Please close the rear part of a pump cabinet's top. Hoses, cables and an exhaust pipe must still come up through it.

In mm, x counts from the cabinet's middle and y rearward from the back of two tall uprights. Two short uprights begin at y 272. All four already stand when the cover comes down from above. It rests on side rails, 40 wide, at x ±280, each with a slot for nuts along its middle. The cabinet is 600 wide. It holds 200 V gear, so the cover must be earthed to the rails through its screws; the nuts' ribs bite through the rails' anodising.

- Two hoses, 32 across with end flanges of 40, pass at x -136, y 107 and x 126, y 137. They are fed through by hand.
- Seven cables pass between them, from y 100 to 220.
- The exhaust pipe, 28 across with flanges of 40, is lowered in afterwards at x -195, y 172. It shakes with a pump on rubber mounts.

The cover bears no load but a resting hand. Yearly need: 30.

This is a flat sheet with openings, so at 30 a year a laser cuts it without any tool. I chose DC01 steel, 1.5 thick and powder-coated. It carries only itself and a hand.

The sheet is 590 x 271. That leaves 0.5 to the uprights in front and behind, so it drops in between them.

One opening of 320 x 144 serves both hoses and all cables. The left hose's flange reaches x -156, and the opening's edge lies at -160, so the flange passes with 4 to spare. The cables have the room between the hoses. But they come within 6 of the opening's rear edge, and a bare edge of 1.5 sheet can chafe them through. So a slotted nylon edging strip, 920 long and at most 2 thick, is pushed on all round the opening before the cover goes in; the left hose's flange then still has 2 to spare.

The exhaust pipe has its own hole of 46. Its flange of 40 goes through with 3 all round, and the pipe itself then has 9 in which to shake. A web of 12 remains between this hole and the opening.

Four holes of 4.5 lie over the rails' slots, at x ±280. The nuts slide, so the holes need no matching threads. Round each hole the top is masked from the powder, 10 across, so that the head of the M4 screw, 7.6 across, sits on bare steel and earths the sheet. The model below is the sheet alone; its comments call for this masking and the edging strip.

The part in OpenSCAD (millimetres):

```openscad
// Deck cover. x counts from the cabinet's middle, and y from its front: the back of the tall uprights, the brief's y 0, lies at y 488 here.
// z = 0 is the underside, which rests on the rails.

$fn = 96;

SIDES = [-1, 1];
M4_CLEAR = 4.5;
PROFILE = 40;
HALF = PROFILE / 2;
CAB_W = 600;
CAB_D = 800;
POST_X = CAB_W / 2 - HALF;
POST_YS = [HALF, CAB_D - HALF];
MAST_Y = 468;
PROP_Y = POST_YS[1];
COVER_T = 1.5;
COVER_INSET = 5;
SHEET_R = 2;
COVER_X = CAB_W / 2 - COVER_INSET;
DECK_SCREW_YS = [540, 715];  // round each screw's hole the top is masked from the powder, 10 across, for the earth
DECK_OPENING = [320, 144];  // a slotted nylon edging strip, 920 long and at most 2 thick, is pushed on all round
DECK_OPENING_Y = 642;
DECK_OPENING_R = 5;
DECK_EXHAUST_D = 46;
PUMP_AT = [-150, 445];
PUMP_L = 105;
GASKET_GAP = 0.8;
EXHAUST_X = 45;
EXHAUST_Z = 109;
EXHAUST_AT = [PUMP_AT[0] - EXHAUST_X, PUMP_AT[1] + PUMP_L + GASKET_GAP + EXHAUST_Z];

front = MAST_Y + HALF + 0.5;
back = PROP_Y - HALF - 0.5;

module rounded_rectangle(size, r) {
    offset(r = r)
        square([size[0] - 2 * r, size[1] - 2 * r], center = true);
}

module deck_fixings() {
    for (side = SIDES, y = DECK_SCREW_YS)
        translate([side * POST_X, y])
            children();
}

module cover() {
    linear_extrude(height = COVER_T)
        difference() {
            translate([0, (front + back) / 2])
                rounded_rectangle([2 * COVER_X, back - front], SHEET_R);
            translate([0, DECK_OPENING_Y])
                rounded_rectangle(DECK_OPENING, DECK_OPENING_R);
            translate(EXHAUST_AT)
                circle(d = DECK_EXHAUST_D);
            deck_fixings()
                circle(d = M4_CLEAR);
        }
}

cover();
```
